Two of these hold up the rear of a treadmill's deck, and they also stop it when it is lowered from its folded position. Each fits under a steel rail, 25 mm wide, whose underside is 105 mm above the floor. Measured forward from the rail's rear end, M4 threads in that underside lie at 20 and 68 mm. A plastic cover over the rail, 90 mm wide, reaches 12 mm behind the rail's end; its lower edge is 146 mm above the floor, and the foot should close up to it. A footfall puts 2,500 N on one foot. When the deck's front is raised, the foot tilts back by up to 6° and slides nearly 100 mm forward. 100,000 a year.

The foot has to slide under load without scratching a floor, so it is polypropylene, smooth and slightly soft, moulded as a cup with 3 mm walls.

It stands on a base 70 × 88 mm and widens to 85 × 146 at the cover's edge, which also gives the mould its draft. The heel is 42 mm ahead of the rail's end and rounded at 5 mm, so the foot rolls back onto it. The rear wall leans out at about 24°, well clear of the floor at 6° of tilt.

The rail rests on two hollow wells that rise from the bottom and let a screwdriver reach the screws. If the front well took the whole 2,500 N, its 160 mm² ring would see 16 MPa. The rear screw lies behind the heel, so its well opens through the rear wall as an arch. A notch in the front wall, about 28 mm wide at the rim, lets the rail in.

The model, in CadQuery:

```python
"""Rear foot. z counts up from the floor and y forward from the deck's folding axis; the steel rail's rear end is at y = -1440, and RAIL_ names the cover over it."""

from math import radians, tan
import cadquery as cq

WALL = 3  # mouldings
CLEAR = 4.8
AXIS_Z = 168  # the deck's folding axis; DECK_Z, DECK_LOW and RAIL_LOW count from it
DECK_TUBE = (25, 50, 2.5)
DECK_Z = -38
DECK_LOW = DECK_Z - DECK_TUBE[1] / 2
RAIL_REAR = -1452
RAIL_LOW = -22
HEEL_Y, HEEL_R = -1398, 5
FOOT_SCREWS_Y = (-1372, -1420)


def foot_body(inset):
    """Rows of height, half width, rear and front."""
    rows = ((inset, 35, HEEL_Y, -1310), (116, 41.5, RAIL_REAR + 3, -1305), (AXIS_Z + RAIL_LOW - 0.5, 42.5, RAIL_REAR + 2, -1304))
    sections = [
        cq.Sketch()
        .rect(2 * (half - inset), front - rear - 2 * inset)
        .vertices()
        .fillet(7 - inset)
        .reset()
        .moved(cq.Location(cq.Vector(0, (rear + front) / 2, z)))
        for z, half, rear, front in rows
    ]
    return (
        cq.Workplane("XY")
        .placeSketch(*sections)
        .loft(ruled=True)
        .edges("<Z")
        .fillet(HEEL_R - inset)
    )


def foot_wells(wall):
    """They carry the deck rail and let the screws in; the rear one breaks out as an arch."""
    top = AXIS_Z + DECK_LOW - WALL + wall
    height = top + 1
    r = 18 + wall
    arch = (
        cq.Sketch()
        .rect(2 * r + 4, 2 * r + 8)
        .vertices("<Y")
        .fillet(r + 1)
        .reset()
        .vertices(">Y")
        .fillet(4 + wall)
        .reset()
    )
    well = cq.Solid.makeCone(
        7 + wall + height * tan(radians(1)),
        7 + wall,
        height,
        cq.Vector(0, FOOT_SCREWS_Y[0], -1),
        cq.Vector(0, 0, 1),
    )
    return (
        cq.Workplane("XY", origin=(0, FOOT_SCREWS_Y[1] + 2, -1))
        .placeSketch(arch)
        .extrude(height, taper=1)
        .union(cq.Workplane(obj=well))
    )


def foot_notch():
    return (
        cq.Workplane(cq.Plane((0, -1305, AXIS_Z), (1, 0, 0), (0, 0, -1)))
        .rect(29, 30)
        .extrude(-DECK_LOW, taper=1.5)
    )


screw_holes = (
    cq.Workplane("XY", origin=(0, 0, -1))
    .pushPoints([(0, y) for y in FOOT_SCREWS_Y])
    .circle(CLEAR / 2)
    .extrude(AXIS_Z)
)

result = (
    foot_body(0)
    .cut(foot_body(WALL).cut(foot_wells(WALL)))
    .cut(foot_wells(0))
    .cut(foot_notch())
    .cut(screw_holes)
)
```
